Between five power devices at up to 400 V and one unconnected aluminium heat sink, this piece has to pass heat and block voltage. The sink's face is 92.5 mm long and 25 high and stands on a circuit board. M3 screws pass through 19 mm above the board, at 9, 26.5, 44, 61.5 and 81.5 mm from the sink's left end. The first four devices are 16 mm wide, cover heights 4 to 25 mm and give 6 W each; the last is 22 mm wide, covers 4 to 22.5 and gives 12 W. A hundred thousand sets are built a year.

One sheet for all five devices is quicker to place than five small ones, and it leaves no gaps between them. It is ceramic-filled silicone on glass cloth, 0.3 mm thick, cut with a steel-rule die. The cloth keeps screw pressure from squeezing it out. If the sheet conducts 1.5 W/mK, the 12 W device loses about 6 °C across it.

The tops of the first four devices are level with the sink's, where a flush edge would leave only the sheet's thickness between them. So the sheet stands 1.5 mm above the sink. At the bottom it starts 0.5 mm above the board and does not buckle against it.

The five holes are 3.1 mm, close round the M3 screws, so that little of the sink is bared.

The model, in CadQuery:

```python
"""Thermal pad."""

import cadquery as cq

SINK_X = 68
SINK_L = 92.5
SINK_H = 25
SINK_HOLE_Z = 19
PAD_FILM = 0.3
DEVICE_X = [149.5, 94.5, 112, 129.5, 77]  # bridge, three MOSFETs, boost diode

holes = (
    cq.Workplane("XY")
    .pushPoints([(x - SINK_X, SINK_HOLE_Z) for x in DEVICE_X])
    .circle(1.55)
    .extrude(PAD_FILM)
)

pad = (
    cq.Workplane("XY", origin=(0, 0.5, 0))
    .box(SINK_L, SINK_H + 1, PAD_FILM, centered=False)
    .edges("|Z")
    .fillet(1)
    .cut(holes)
)

result = pad
```
